We need a hood over the place where two 12 mm cables leave a welding robot's turning frame and go on to its moving arm. Measure from the cable hole's centre, on the frame's as-cast shelf; x forward, y left, z up.

- The opening to cover reaches x ±46, y −82 to +26.
- The shelf has M5 threads at x ±56, y −74 and +10.
- The cables leave at x 35, y −20, z 37, heading forward and 37° upward, through a slit grommet in a 36 mm hole. Finished plugs, one 33 and the other 23 across, must pass, the larger one first.
- A spare 16 mm port goes in the right side at x −2, z 17, with four M4 threads at 60 × 18 for its cover.
- A frame wall stands at y +34, and the arm swings past at z 120.

The hood sees spatter, knocks and the cables' tug. 600 a year.

The hood has to face the cables squarely and still clear a wall and a swinging arm. A sand casting in A356 with one core gives that sloped shape without a costly tool at 600 a year.

The front leans back so that the 36 mm port lies square to the cables' path; they needn't bend at the grommet. The roof falls toward the right and peaks about 71 mm above the shelf, well under the arm. The left wall stops at y +30, 4 mm short of the frame.

Walls are 4 mm, which gives the M4 threads of the spare port more than five turns without bosses. The sides have 2° of draft. Four ears, 7 mm thick, stand outside the walls, so the M5 screws are reached from above and the room inside stays free for plugs. Only the underside is faced; then the holes are drilled, the M4 holes tapped and the hood painted.

CAD program (FreeCAD, mm):

```python
"""Cable hood.

X points forward, y left and z up. The brief's datum, the cable hole's centre on the shelf, lies at (-20, -134, 255).
"""

import math
import FreeCAD as App
import Part
from FreeCAD import Vector

STOCK = 2.5  # on cast faces that are machined
CLEARANCE = {5: 5.5}


def grid(us, vs):
    return [(u, v) for u in us for v in vs]


def oblong(x0, x1, y0, y1, radius, level):
    """A rectangle with rounded corners."""
    corners = [
        (x0 + radius, y0 + radius, 180),
        (x1 - radius, y0 + radius, 270),
        (x1 - radius, y1 - radius, 0),
        (x0 + radius, y1 - radius, 90),
    ]
    arcs = [Part.makeCircle(radius, Vector(x, y, level), Vector(0, 0, 1), a, a + 90) for x, y, a in corners]
    edges = []
    for arc, following in zip(arcs, arcs[1:] + arcs[:1]):
        edges += [arc, Part.makeLine(arc.Vertexes[-1].Point, following.Vertexes[0].Point)]
    return Part.Wire(edges)


def pad(start, end, x0, x1, y0, y1, radius, draft):
    """An extrusion from one level to another; it narrows by the draft."""
    d = (end - start) * math.tan(math.radians(draft))
    return Part.makeLoft([
        oblong(x0, x1, y0, y1, radius, start),
        oblong(x0 + d, x1 - d, y0 + d, y1 - d, radius - d, end),
    ], True, True)


SHELF = 255
HOOD = (-70, 30, -226, -104)
WELL = 36
HOOD_SCREW_SPOTS = grid((HOOD[0] - 6, HOOD[1] + 6), (-208, -124))
HOOD_SCREW_SIZE = 5
HOOD_SCREW_GRIP = 7
COVER_WALL = 4
HOOD_SLOPE = ((HOOD[1], 272), (-14, 330))
HOOD_OUTLET = Vector(HOOD_SLOPE[1][1] - HOOD_SLOPE[0][1], 0, HOOD_SLOPE[0][0] - HOOD_SLOPE[1][0]).normalize()
HOOD_PORT = Vector(15, -154, 291.8)  # wide enough for the larger plug, and then for the smaller one beside the first cable
PORT = 16
HOOD_SIDE = App.Placement(Vector(-22, HOOD[2], SHELF - STOCK), App.Rotation(Vector(1, 0, 0), 90 - 2)) * App.Placement(Vector(0, 19.5, 0), App.Rotation())
HOOD_PLATE_SPOTS = grid((-30, 30), (-9, 9))
HOOD_PLATE_SCREW_SIZE = 4


def hood_body(inset, floor):
    x0, x1, y0, y1 = HOOD
    body = pad(floor, 340, x0 + inset, x1 - inset, y0 + inset, y1 - inset, 10 - inset, 2)

    (xa, za), (xb, zb) = HOOD_SLOPE
    shift = inset / HOOD_OUTLET.x
    profile = [(x0 - 5, floor), (2 * xa - xb - shift, floor - 50), (2 * xa - xb - shift, 2 * za - zb), (xb - shift, zb), (x0 - 5, zb)]
    points = [Vector(x, y0 - 5, z) for x, z in profile]
    slope = Part.Face(Part.makePolygon(points + points[:1])).extrude(Vector(0, y1 - y0 + 10, 0))

    profile = [(y0 - 5, floor), (y1 + 5, floor), (y1 + 5, 327 - inset), (-165, 314 - inset), (y0 - 5, 290 - inset)]
    points = [Vector(x0 - 5, y, z) for y, z in profile]
    roof = Part.Face(Part.makePolygon(points + points[:1])).extrude(Vector(x1 - x0 + 10, 0, 0))
    ridge = Vector((x0 + x1) / 2, -165, 314 - inset)
    roof = roof.makeFillet(60, [e for e in roof.Edges if (e.CenterOfMass - ridge).Length < 0.01])

    return body.common(slope).common(roof)


def hood_skin():
    bosses = []
    for x, y in HOOD_SCREW_SPOTS:
        bosses.append(pad(SHELF - STOCK, SHELF + HOOD_SCREW_GRIP, x - 8 - 4 * (x > 0), x + 8 + 4 * (x < 0), y - 8, y + 8, 6, 3))
    return hood_body(0, SHELF - STOCK).multiFuse(bosses).removeSplitter()


def hood_room():
    return hood_body(COVER_WALL, SHELF - STOCK - 2)


hood = hood_skin().cut(hood_room())

# A machined face: all below the shelf's level is taken away
hood = hood.cut(Part.makeBox(240, 230, STOCK + 1, Vector(-140, -280, SHELF - STOCK - 1)))

for x, y in HOOD_SCREW_SPOTS:
    hood = hood.cut(Part.makeCylinder(CLEARANCE[HOOD_SCREW_SIZE] / 2, HOOD_SCREW_GRIP + 2, Vector(x, y, SHELF - 1)))

hood = hood.cut(Part.makeCylinder(WELL / 2, 12, HOOD_PORT - HOOD_OUTLET * 6, HOOD_OUTLET))

side_cuts = [Part.makeCylinder(PORT / 2, COVER_WALL + 2, Vector(0, 0, -COVER_WALL - 1))]
for x, y in HOOD_PLATE_SPOTS:
    side_cuts.append(Part.makeCylinder(HOOD_PLATE_SCREW_SIZE / 2, COVER_WALL + 2, Vector(x, y, -COVER_WALL - 1)))
for solid in side_cuts:
    hood = hood.cut(solid.transformed(HOOD_SIDE.toMatrix()))

result = hood.removeSplitter()
Part.show(result)
```
